- Job: takes knocks from steel edges high on the sloping end of a tracked robot's central spine, in the gap between its two belts.
- Seat: a flat slope 30 mm wide, with a rib 6 mm wide and 3 mm high along its middle.
- Datum: the centre of four M3 threads, at ±9 mm across and ±7 mm along the slope. The upper two are 8 mm deep; the lower two open into pockets in the spine's sides after 6.4 mm.
- Room along the slope: guard strips end 15 mm below the datum; the flat ends 19 mm above it.
- Room across: the belts can come to 19.2 mm either side of the middle. Their lug tips pass at least 20 mm above the slope.
- Load: the laden robot's weight, up to 600 N, on one edge.
- Wet, with grit.
- 20 a year.

The block must turn a hard edge away from the spine without touching the belts. I mill it from 6061 flat bar and anodise it; 20 a year justify no tooling.

It is 35 mm wide, which leaves 1.7 mm to a belt that has wandered fully inward. Its 28 mm length fits between the guard strips and the end of the flat. At 8 mm high it stays well below the lug tips.

A groove 7 mm wide and 3.5 mm deep straddles the rib, so the block bears on the flat at both sides and not on the rib. The bridge above is 4.5 mm thick. With 600 N at the middle of its 7 mm span, it sees 1,050 / 94.5 = 11 MPa.

Counterbores 3 mm deep sink the M3 cap heads flush, and a 1 mm chamfer round the top lets edges slide off.

The model, in build123d:

```python
"""Buffer block."""

from build123d import *

CLEAR = {3: 3.4, 4: 4.5, 5: 5.5, 6: 6.6}  # ISO 273 medium
RIB_W = 6
RIB_H = 3
GUARD_MID = 9
BUFFER_L = 28
BUFFER_W = 35
BUFFER_H = 8
BUFFER_PITCH = 14
UP = (Align.CENTER, Align.CENTER, Align.MIN)


def on(points, z):
    return [(x, y, z) for x, y in points]


def panel(width, length, radius, z, x=0, y=0):
    with BuildSketch(Plane.XY.offset(z), mode=Mode.PRIVATE) as shape:
        with Locations((x, y)):
            RectangleRounded(width, length, radius)
    return shape.sketch


BUFFER_HOLES = [(x, s * BUFFER_PITCH / 2) for s in (1, -1) for x in (GUARD_MID, -GUARD_MID)]

with BuildPart() as block:
    extrude(panel(BUFFER_W, BUFFER_L, 3, 0), BUFFER_H)
    chamfer(block.edges().group_by(Axis.Z)[-1], 1)
    Box(RIB_W + 1, BUFFER_L, RIB_H + 0.5, align=UP, mode=Mode.SUBTRACT)  # straddles the rib
    with Locations(*on(BUFFER_HOLES, BUFFER_H)):
        CounterBoreHole(CLEAR[3] / 2, 3.1, 3)

result = block.part
```
